- Turning body of a robot arm, between base and upper arm. Datum: floor, on vertical axis A1; x to the rear.
- A1 reducer below: face z = 240, pilot 210 x 32 deep, fourteen M10 on 230.
- A1 motor: shaft down at y = -99.75, face z = 375; spigot 110, four M8 on 145. Its pinion meets a 156 mm gear at z = 292 to 310.
- Above that gear: bearing 70 x 90 x 10 from z = 313, then a 60 x 75 x 8 seal. Seven leads rise on A1; a 42 mm plug must pass. A split cable grip for a 56 mm bore then holds them at z = 340, with its lip behind a 5 mm wall.
- Shoulder axis A2: along y at x = -155, z = 490. Reducer face y = 45, pilot 175, sixteen M8 on 192. A like motor, face y = -58, carries the input gear, which may lie 0.03 off axis.
- Arm stops: 133° forward, 83° back, 48 kN on 40 x 30 buffers at radius 128, y = 84.
- Base stop pin: radius 166, 38 mm across its sleeve, top z = 258; contact at ±168.5°, with 22 kN at full speed.
- A1 zero mark: a bar 10 x 20 x 31 that hangs from z = 240 at x = -130.3, on two M3 12.5 apart.
- Peaks: A1 1,225, A2 2,400 N m.

One casting should hold both axes, since a joint between them would carry A2's whole 2,400 N m. Ductile iron gives stiffness, and sand casting forms the hollow drum, gear room and shoulder round a core.

The drum is about 258 mm across with walls near 11 mm. A leg leans from it at 45° to a shoulder housing of 232 mm, and a 25 mm web braces the two. A window 100 mm wide in the web lets cables through.

Both A2 seats are ground to H6 in one holding. With 0.02 mm of play at each pilot, the gear lies 0.01 + 0.01 = 0.02 mm off axis, inside the 0.03 allowed. But H6 lets the 175 seat come out 0.025 mm larger and the 110 seat 0.022, and the gear then lies up to (0.045 + 0.042) / 2 = 0.044 mm off. So the seats must be ground closer than H6, to 0.01 mm over size at most, and the pilots measured to be no more than 0.02 mm under. The gear then lies up to (0.03 + 0.03) / 2 = 0.03 mm off, which is just allowed.

The A1 bearing's outer ring slides in its bore with 1 mm to float. The opening above is 56 mm, so the 42 mm plug passes.

Cast abutments bear the two buffers. A dog 28 mm wide, reaching radius 168, meets the base's pin.

CAD program (build123d, mm):

```python
"""Turret."""

import math
from collections import namedtuple
from functools import cache
from build123d import *

A2_AHEAD, A2_HEIGHT = 155, 490
STOCK = 3  # on every cast face that is machined
DRAFT = 1  # where small bosses and pads meet a wall, the pattern maker's fillets are left off
PITCH = {3: 0.5, 4: 0.7, 5: 0.8, 6: 1, 8: 1.25, 10: 1.5, 12: 1.75, 20: 1.5, 40: 1.5}
SLOT_ROOM = 0.5  # a dowel that clocks enters a slot, which points at the pilot or pin that locates, and has this much room either way
CORD_DEPTH = 1.6
CORD_ROOM = 2.8
NOTCH, NOTCH_DEPTH = 5, 4  # each axis but A3 has a pair of zero notches, which take one gauge plate at its zero
Motor = namedtuple("Motor", "frame length spigot pcd screw shaft shoulder reach key end_screw")
BIG_MOTOR = Motor(130, 178, 110, 145, 8, 22, 9, 55, 6, 8)
Reducer = namedtuple("Reducer", "pilot depth flange thick nose_d nose output face pcd count screw ratio")
A1_REDUCER = Reducer(210, 32, 250, 23, 250, 34, 168, 40, 230, 14, 10, 36.75)
A2_REDUCER = Reducer(175, 33, 208, 18, 175, 33, 150, 45, 192, 16, 8, 141)


def way(side):
    return Vector(*[int(side[0] + "1") * (side[1] == axis) for axis in "XYZ"])


def point(side, level, u=0, v=0):
    return Vector({"X": (level, u, v), "Y": (u, level, v), "Z": (u, v, level)}[side[1]])


def seat(side, level, u=0, v=0):
    """The place of a part whose own z axis looks toward that side."""
    return Location(Plane(point(side, level, u, v), x_dir=point(side, 0, 1, 0), z_dir=way(side)))


def polar(radius, angle, at=(0, 0)):
    return at[0] + radius * math.cos(math.radians(angle)), at[1] + radius * math.sin(math.radians(angle))


def ring(pcd, count, start=0, at=(0, 0)):
    return [polar(pcd / 2, start + k * 360 / count, at) for k in range(count)]


def grid(us, vs):
    return [(u, v) for u in us for v in vs]


def case_holes(reducer, at=(0, 0)):
    return ring(reducer.pcd, reducer.count, 180 / reducer.count, at)


def motor_holes(motor, at=(0, 0)):
    return ring(motor.pcd, 4, 45, at)


def box(u0, u1, v0, v1, radius=0):
    return [(u0, v0, radius), (u1, v0, radius), (u1, v1, radius), (u0, v1, radius)]


def disc(d, at=(0, 0)):
    return [(*at, d / 2)]


def bar(u, v, half_u, half_v):
    """An oblong with round ends."""
    return box(u - half_u, u + half_u, v - half_v, v + half_v, min(half_u, half_v))


def contour(corners, place):
    """The face inside corners (u, v, radius); a single corner is a circle. place turns (u, v) into a point."""
    if len(corners) == 1:
        u, v, radius = corners[0]
        return Face(Wire([Edge.make_circle(radius, Plane(place(u, v), x_dir=place(1, 0) - place(0, 0), z_dir=(place(1, 0) - place(0, 0)).cross(place(0, 1) - place(0, 0))))]))
    spots, turns, edges = [place(*c[:2]) for c in corners], [], []
    for k, (corner, spot) in enumerate(zip(corners, spots)):
        radius = corner[2] if len(corner) > 2 else 0
        back, ahead = (spots[k - 1] - spot).normalized(), (spots[(k + 1) % len(spots)] - spot).normalized()
        half = math.radians(back.get_angle(ahead)) / 2
        run = radius / math.tan(half)
        turns.append((spot + back * run, spot + (back + ahead).normalized() * (radius / math.sin(half) - radius), spot + ahead * run) if radius else (spot,))
    for turn, following in zip(turns, turns[1:] + turns[:1]):
        if len(turn) == 3:
            edges.append(Edge.make_three_point_arc(*turn))
        if (turn[-1] - following[0]).length > 1e-6:
            edges.append(Edge.make_line(turn[-1], following[0]))
    return Face(Wire(edges))


def outline(axis, level, corners):
    return contour(corners, lambda u, v: point("+" + axis, level, u, v))


def pad(axis, start, end, corners, draft=0, edge=0, mode=Mode.ADD):
    """Extrudes an outline from one level to another, with draft and a rounded far edge."""
    plane = Plane(seat("-+"[end > start] + axis, start))
    flat = [(*tuple(plane.to_local_coords(point("+" + axis, start, u, v)))[:2], *radius) for u, v, *radius in corners]
    clockwise = sum(a[0] * b[1] - a[1] * b[0] for a, b in zip(flat, flat[1:] + flat[:1])) < 0
    with BuildPart() as feature:
        extrude(contour(flat[::-1] if clockwise else flat, Vector), amount=abs(end - start), dir=(0, 0, 1), taper=draft)
        if edge:
            fillet(feature.faces().sort_by(Axis.Z)[-1].edges(), edge)
    add(plane * feature.part, mode=mode)


def spin(axis, profile, at=(0, 0), mode=Mode.ADD):
    """Revolves a profile of (r, level, radius) about a line along that axis."""
    sketch = contour(profile, lambda r, level: point("+" + axis, level, at[0] + r, at[1]))
    revolve(sketch, Axis(point("+" + axis, 0, *at), way("+" + axis)), mode=mode)


def blend(axis, sections, ruled=True, mode=Mode.ADD):
    """Lofts through (level, corners)."""
    loft([outline(axis, level, corners) for level, corners in sections], ruled=ruled, mode=mode)


def blended_boss(r, level, top, at=(0, 0), radius=5):
    """A round boss along y, which blends into a face at that level."""
    up = math.copysign(1, top - level)
    spin("Y", [(0, level - 2 * up), (r + radius + 1, level - 2 * up), (r + radius + 1, level - 0.2 * up), (r, level + 0.2 * up, radius), (r - 0.5, top), (0, top)], at)


Facing = namedtuple("Facing", "side level bounds")
Pocket = namedtuple("Pocket", "side mouth floor bounds radius")
Bore = namedtuple("Bore", "side mouth floor d cored at lead", defaults=(0, (0, 0), 0.8))  # an H7 seat, or H6 for the two on A2; without a lead-in, a plain recess
Drill = namedtuple("Drill", "side mouth floor d points kind", defaults=("through",))  # or "flat", "ream"
Slot = namedtuple("Slot", "side mouth floor d at centre")  # for a dowel; it points at the centre
Tap = namedtuple("Tap", "side mouth depth m points through", defaults=(False,))
SlantTap = namedtuple("SlantTap", "place depth m")
FaceGroove = namedtuple("FaceGroove", "side level bore")  # for an O-ring


def inward(side, level, depth):
    return level - depth * int(side[0] + "1")


def spot_face(side, level, d, cored=0, at=(0, 0)):
    return Bore(side, inward(side, level, -STOCK - 1), level, d, cored, at, 0)


def notch(side, level, *bounds):
    return Pocket(side, level, inward(side, level, NOTCH_DEPTH), bounds, NOTCH / 2)


def on_slot(f, out, across):
    """The point so far outward from the middle of a slot, and so far to its side."""
    heading = math.degrees(math.atan2(f.at[1] - f.centre[1], f.at[0] - f.centre[0]))
    return polar(across, heading + 90, polar(out, heading, f.at))


def cord_seat(side, level, spigot_d, cored, at):
    """The recess for an O-ring that lies round a spigot, under its flange."""
    return Bore(side, level, inward(side, level, CORD_DEPTH), spigot_d + 2 * CORD_ROOM, cored, at, 0)


def cutters(f):
    """The solids that one machined feature takes away."""
    if isinstance(f, Facing):
        return [Solid.extrude(outline(f.side[1], f.level, box(*f.bounds)), way(f.side) * (STOCK + 2))]
    if isinstance(f, Pocket):
        return [Solid.extrude(outline(f.side[1], f.floor, box(*f.bounds, f.radius)), way(f.side) * abs(f.mouth - f.floor))]
    if isinstance(f, Slot):
        r = f.d / 2
        corners = [(*on_slot(f, out, across), r) for out, across, _ in bar(0, 0, r + SLOT_ROOM, r)]
        return [Solid.extrude(outline(f.side[1], f.floor, corners), way(f.side) * abs(f.mouth - f.floor))]
    if isinstance(f, SlantTap):
        return [f.place * cutters(Tap("+Z", 0, f.depth, f.m, [(0, 0)]))[0]]
    if isinstance(f, FaceGroove):
        return [seat(f.side, f.level) * Solid.revolve(contour(box(f.bore / 2, f.bore / 2 + CORD_ROOM, -CORD_DEPTH, 0), lambda r, z: Vector(r, 0, z)), 360, Axis.Z)]
    if isinstance(f, Bore):
        r, depth = f.d / 2, abs(f.mouth - f.floor)
        profile, places = [(r, -depth), (r, -f.lead), (r + f.lead, 0)] if f.lead else [(r, -depth), (r, 0)], [f.at]
    elif isinstance(f, Drill):
        profile, places = [(f.d / 2, -abs(f.mouth - f.floor)), (f.d / 2, 0)], f.points
    else:
        run_out = [] if f.through else [(tap_drill(f.m) / 2, -f.depth - 3 * PITCH[f.m]), (tap_drill(f.m) / 2, -f.depth)]
        profile, places = [*run_out, (f.m / 2, -f.depth), (f.m / 2, 0)], f.points
    hole = Solid.revolve(contour([(0, profile[0][1]), *profile, (0, 0)], lambda r, z: Vector(r, 0, z)), 360, Axis.Z)
    return [seat(f.side, f.mouth, u, v) * hole for u, v in places]


def machine(features):
    """Cuts the faces and bores, and then the holes, from the part that is being built."""
    for kinds in ((Facing, Pocket), (Bore, FaceGroove), (Drill, Slot), (Tap, SlantTap)):
        if solids := [solid for f in features if isinstance(f, kinds) for solid in cutters(f)]:
            add(solids, mode=Mode.SUBTRACT)


def tap_drill(m):
    return round(m - PITCH[m] + 0.01, 1)


Buffer = namedtuple("Buffer", "d length m stud")
A2_BUFFER = Buffer(40, 30, 10, 18)
A2_CONTACTS = (-133, 83)
Stop = namedtuple("Stop", "axis heading hand radius half lean level buffer")


def on_stop(stop, ahead, out):
    """The point so far ahead of the lug's flank, and so far outward along it."""
    flank = polar(stop.half, stop.heading + 90 * stop.hand, polar(stop.radius, stop.heading, stop.axis))
    slope = stop.heading + stop.hand * stop.lean
    return polar(out, slope, polar(ahead, slope + 90 * stop.hand, flank))


def abutment(stop, *corners):
    """Corners (behind the buffer's foot, outward, radius) in the plane of the joint."""
    return [(*on_stop(stop, stop.buffer.length + behind, out), radius) for behind, out, radius in corners]


def buffer_seat(stop):
    foot, tip = [point("+Y", stop.level, *on_stop(stop, ahead, 0)) for ahead in (stop.buffer.length, 0)]
    return Location(Plane(foot, x_dir=way("+Y"), z_dir=tip - foot))


def buffer_taps(stops):
    return [SlantTap(buffer_seat(stop), stop.buffer.stud + 2, stop.buffer.m) for stop in stops]


BASE_TOP = 204
A1_FACE = BASE_TOP - 4
TUBE_D = 60
SKIRT_R, RIM_R, RIM_LOW, RIM_TOP, DRUM_R, DRUM_TOP = A1_REDUCER.flange / 2, 150, 267, 281, 129, 340
A1_SEAT = A1_FACE + A1_REDUCER.face  # under it the reducer's painted flange carries the skirt on, flush, down to the base
GEAR_MODULE, PINION_TEETH, GEAR_TEETH = 1.5, 31, 102
A1_MOTOR_AT = (0, -GEAR_MODULE * (PINION_TEETH + GEAR_TEETH) / 2)
A1_MOTOR_SEAT, MOTOR_PAD_HALF, MOTOR_LAND_HALF, MOTOR_PAD_LOW = 375, 67, 61, 360
A1_BEARING, A1_BEARING_AT = (70, 90, 10), 313  # 6814
A1_SEAL = (TUBE_D, 75, 8)
A1_SEAL_AT = A1_BEARING_AT + A1_BEARING[2] + 1  # the bearing's outer ring slides in its bore, and has 1 mm to float
NECK_D, NECK_LOW, NECK_WALL = 56, A1_SEAL_AT + A1_SEAL[2], 5  # the cable grip's lip lies behind the wall
TURRET_EARTH = Tap("+Z", DRUM_TOP, 6, 4, grid((76,), (35, 48)))
CLIP_OFFSET = 21
TURRET_POST = (CLIP_OFFSET, 60)
A2_AT = (-A2_AHEAD, A2_HEIGHT)
HOUSING_R, HOUSING_NOSE_R, HOUSING_FRONT, HOUSING_BELLY, HOUSING_BACK = 116, 97, -28, 14, 43
A2_SEAT, A2_MOTOR_SEAT, A2_BOSS_R = 45, -58, 84
WEB = (0, 25)
WEB_WINDOW = (-34, 66, 330, 394)
RIM_LUGS, RIM_LUG_FACE = grid((-72, 72), (274,)), 155
RIM_HOLES = [polar(140, angle) for angle in (-18, 41, 162, 198)]
DOG_R, DOG_HALF = 168, 14  # meets the A1 stop
ZERO_MARK = (10, 20, 31)
MARK_SPAN = 12.5
MARK_AT = (-SKIRT_R - 0.3 - ZERO_MARK[0] / 2, 0)
A2_STOPS = [Stop(A2_AT, 90 - angle, hand, 128, 21, 0, 84, A2_BUFFER) for angle, hand in zip(A2_CONTACTS, (1, -1))]
A2_FILL, A2_FILL_FACE = (-10, A2_HEIGHT), -A2_AHEAD - 110
A1_FILL, A1_FILL_FACE, A1_VENTS = (-10, 316), -165, [(72, -16), (12, 74), (46, 58)]


def shoulder(r):
    """The shoulder housing of that radius, with the leg that leans down to the drum at 45 degrees."""
    x, z = A2_AT
    slant = r * math.tan(math.radians(22.5))
    return [(x + r, z + r, r), (x - r, z + r, r), (x - r, z - slant, r), (x - r + z - slant - 296, 296), (x + r, 296)]


def round_motor(half):
    return -half, half, A1_MOTOR_AT[1] - half, A1_MOTOR_AT[1] + half


@cache
def turret_skin():
    with BuildPart() as skin:
        spin("Z", [(0, A1_SEAT - STOCK), (SKIRT_R, A1_SEAT - STOCK), (SKIRT_R + 0.7, RIM_LOW, 3), (RIM_R - 0.3, RIM_LOW, 3), (RIM_R, (RIM_LOW + RIM_TOP) / 2), (RIM_R - 0.3, RIM_TOP, 3),
                   (DRUM_R + 0.5, RIM_TOP, 3), (DRUM_R - 0.7, DRUM_TOP, 4), (0, DRUM_TOP)])
        for (x, z), y in grid(RIM_LUGS, (-1, 1)):  # lugs for the transport brackets
            pad("Y", y * 90, y * RIM_LUG_FACE, box(x - 11, x + 11, z - 11, z + 11, 2), 0, 1.5)
        pad("Z", RIM_TOP - 3, MOTOR_PAD_LOW + 2, disc(122, A1_MOTOR_AT), DRAFT)
        pad("Z", MOTOR_PAD_LOW, A1_MOTOR_SEAT - 1.5, box(*round_motor(MOTOR_PAD_HALF), 8))
        pad("Z", MOTOR_PAD_LOW, A1_MOTOR_SEAT + STOCK, box(*round_motor(MOTOR_LAND_HALF), 12))
        pad("Y", -150, A1_FILL_FACE, box(A1_FILL[0] - 14, A1_FILL[0] + 14, 292, 330, 5), 0, 2)
        blend("Y", [(HOUSING_FRONT, shoulder(HOUSING_NOSE_R - 4)), (HOUSING_FRONT + 3, shoulder(HOUSING_NOSE_R + 1)), (HOUSING_BELLY, shoulder(HOUSING_R)), (HOUSING_BACK, shoulder(HOUSING_R))])
        pad("Y", HOUSING_BACK - 2, A2_SEAT + STOCK, disc(210, A2_AT))
        blended_boss(A2_BOSS_R, HOUSING_FRONT, A2_MOTOR_SEAT - STOCK, A2_AT)
        pad("Y", HOUSING_FRONT, A2_MOTOR_SEAT - STOCK, box(-85, -60, A2_HEIGHT - 60, A2_HEIGHT + 60), mode=Mode.SUBTRACT)  # room beside the A1 motor
        for at in ring(160, 4, 45, A2_AT):
            pad("Y", HOUSING_FRONT + 8, A2_MOTOR_SEAT - STOCK, disc(24, at), DRAFT)
        pad("Y", *WEB, [(-70, 330), (114, 330), (114, 397, 40), (-70, 568)])
        pad("Y", WEB[0] - 1, WEB[1] + 1, [(WEB_WINDOW[0], DRUM_TOP), (WEB_WINDOW[1], DRUM_TOP), (WEB_WINDOW[1], WEB_WINDOW[3], 10), (WEB_WINDOW[0], WEB_WINDOW[3], 10)], mode=Mode.SUBTRACT)
        pad("Y", 10, -36, box(-146, -100, 318, 334, 3), 0, 2)
        pad("Y", 12, HOUSING_BACK, [polar(105, 239, A2_AT), (*polar(148, 243, A2_AT), 3), (*polar(148, 253, A2_AT), 3), polar(110, 260, A2_AT)])  # foot of the forward stop
        for stop in A2_STOPS:
            root, top = [abutment(stop, (0, -22, 2), (0, 23, 2), (behind, outer, 6), (behind, inner, 6)) for behind, outer, inner in ((45, -6, -66), (28, 16, -30))]
            blend("Y", [(WEB[1] - 3, root), (HOUSING_BACK + 1, root), (stop.level + A2_BUFFER.d / 2 + 2, top)])
        pad("X", A2_FILL_FACE + 18, A2_FILL_FACE, disc(22, A2_FILL), 0, 2)
        pad("Y", 8, HOUSING_BACK - 3, [polar(105, 18, A2_AT), (*polar(132, 22, A2_AT), 3), (*polar(132, 31, A2_AT), 3), polar(105, 36, A2_AT)])  # lug behind the shoulder
        pad("Y", -DOG_HALF, DOG_HALF, [(-115, A1_SEAT - STOCK), (-135.5, A1_SEAT - STOCK), (-136, A1_SEAT + 0.3), (-DOG_R, A1_SEAT + 0.3, 3), (-DOG_R, RIM_TOP - 1, 6), (-115, RIM_TOP - 1)])
    return skin.part


@cache
def turret_room():
    with BuildPart() as room:
        pilot = A1_REDUCER.pilot / 2 - STOCK
        spin("Z", [(0, A1_SEAT - 8), (pilot, A1_SEAT - 8), (pilot, 266, 3), (118, 272, 6), (118, DRUM_TOP - 11, 6), (56, DRUM_TOP - 11, 4),
                   (52, A1_BEARING_AT - STOCK), (NECK_D / 2 - STOCK, A1_BEARING_AT - STOCK), (NECK_D / 2 - STOCK, DRUM_TOP + 6), (0, DRUM_TOP + 6)])
        spin("Z", [(0, 285), (50, 285, 6), (50, DRUM_TOP + 4), (52, A1_MOTOR_SEAT + 8), (0, A1_MOTOR_SEAT + 8)], A1_MOTOR_AT)
        spin("Y", [(0, A2_MOTOR_SEAT - 8), (52, A2_MOTOR_SEAT - 8), (52, -44), (60, -44, 3), (60, -26, 6), (A2_REDUCER.pilot / 2 - STOCK, -12, 8), (A2_REDUCER.pilot / 2 - STOCK, A2_SEAT + 8), (0, A2_SEAT + 8)], A2_AT)
        pad("Y", HOUSING_BACK + 8, -10, [(-128, 370, 6), (-128, 345, 6), (-56, 345, 6), (-56, 396, 6), (-92, 396, 6)], 2)  # the leg is hollow behind
    return room.part


A1_PILOT = Bore("-Z", A1_SEAT, 270, A1_REDUCER.pilot, A1_REDUCER.pilot - 2 * STOCK)
A1_MOTOR_PILOT = Bore("+Z", A1_MOTOR_SEAT - CORD_DEPTH, A1_MOTOR_SEAT - 9, BIG_MOTOR.spigot, 102, A1_MOTOR_AT, 0.5)
A2_PILOT = Bore("+Y", A2_SEAT, A2_SEAT - A2_REDUCER.depth - 3, A2_REDUCER.pilot, 168, A2_AT)
A2_MOTOR_PILOT = Bore("-Y", A2_MOTOR_SEAT + CORD_DEPTH, -43, BIG_MOTOR.spigot, 104, A2_AT, 0.5)
TURRET_CUTS = [
    spot_face("-Z", A1_SEAT, A1_REDUCER.flange + 2 * ZERO_MARK[0] + 4, A1_REDUCER.pilot - 2 * STOCK),
    A1_PILOT,
    Tap("-Z", A1_SEAT, 20, 10, case_holes(A1_REDUCER)),
    spot_face("-Z", A1_BEARING_AT, 110, 50),
    Bore("-Z", A1_BEARING_AT, A1_SEAL_AT, A1_BEARING[1], 50),
    Bore("-Z", A1_SEAL_AT, NECK_LOW, A1_SEAL[1], 50),
    Bore("-Z", NECK_LOW, DRUM_TOP - NECK_WALL, TUBE_D + 6, 50, lead=0),
    Bore("-Z", DRUM_TOP - NECK_WALL, DRUM_TOP + 0.5, NECK_D, 50, lead=0),
    Tap("-Z", A1_SEAT, 9, 3, ring(MARK_SPAN, 2, 90, MARK_AT)),
    Tap("-Z", RIM_LOW, RIM_TOP - RIM_LOW, 8, RIM_HOLES, True),
    Pocket("+Z", A1_MOTOR_SEAT + STOCK + 1, A1_MOTOR_SEAT, round_motor(MOTOR_LAND_HALF + 1), 12),
    cord_seat("+Z", A1_MOTOR_SEAT, BIG_MOTOR.spigot, 102, A1_MOTOR_AT),
    A1_MOTOR_PILOT,
    Tap("+Z", A1_MOTOR_SEAT, A1_MOTOR_SEAT - MOTOR_PAD_LOW, 8, motor_holes(BIG_MOTOR, A1_MOTOR_AT), True),
    Tap("-Z", DRUM_TOP - 11, 11, 8, A1_VENTS, True),
    Tap("-Z", DRUM_TOP - 11, 11, 6, [TURRET_POST], True),
    spot_face("+Y", A2_SEAT, 214, 168, A2_AT),
    A2_PILOT,
    Tap("+Y", A2_SEAT, 20, 8, case_holes(A2_REDUCER, A2_AT)),
    notch("+Y", HOUSING_BACK, -A2_AHEAD - NOTCH / 2, -A2_AHEAD + NOTCH / 2, A2_HEIGHT + 108, A2_HEIGHT + 122),
    Tap("+Y", RIM_LUG_FACE, 14, 10, RIM_LUGS),
    spot_face("-Y", A2_MOTOR_SEAT, 188, 104, A2_AT),
    cord_seat("-Y", A2_MOTOR_SEAT, BIG_MOTOR.spigot, 104, A2_AT),
    A2_MOTOR_PILOT,
    Tap("-Y", 12, 14, 10, [polar(136, 248, A2_AT)]),
    Tap("-Y", A2_MOTOR_SEAT, 18, 8, motor_holes(BIG_MOTOR, A2_AT)),
    Tap("-Y", -RIM_LUG_FACE, 14, 10, RIM_LUGS),
    Tap("-Y", A1_FILL_FACE, 18, 10, [A1_FILL], True),
]
TURRET_JIG = [TURRET_EARTH, Tap("-X", A2_FILL_FACE, 34, 10, [A2_FILL], True), *buffer_taps(A2_STOPS)]

with BuildPart() as turret:
    add(turret_skin())
    add(turret_room(), mode=Mode.SUBTRACT)
    machine([*TURRET_CUTS, *TURRET_JIG])

result = turret.part
```
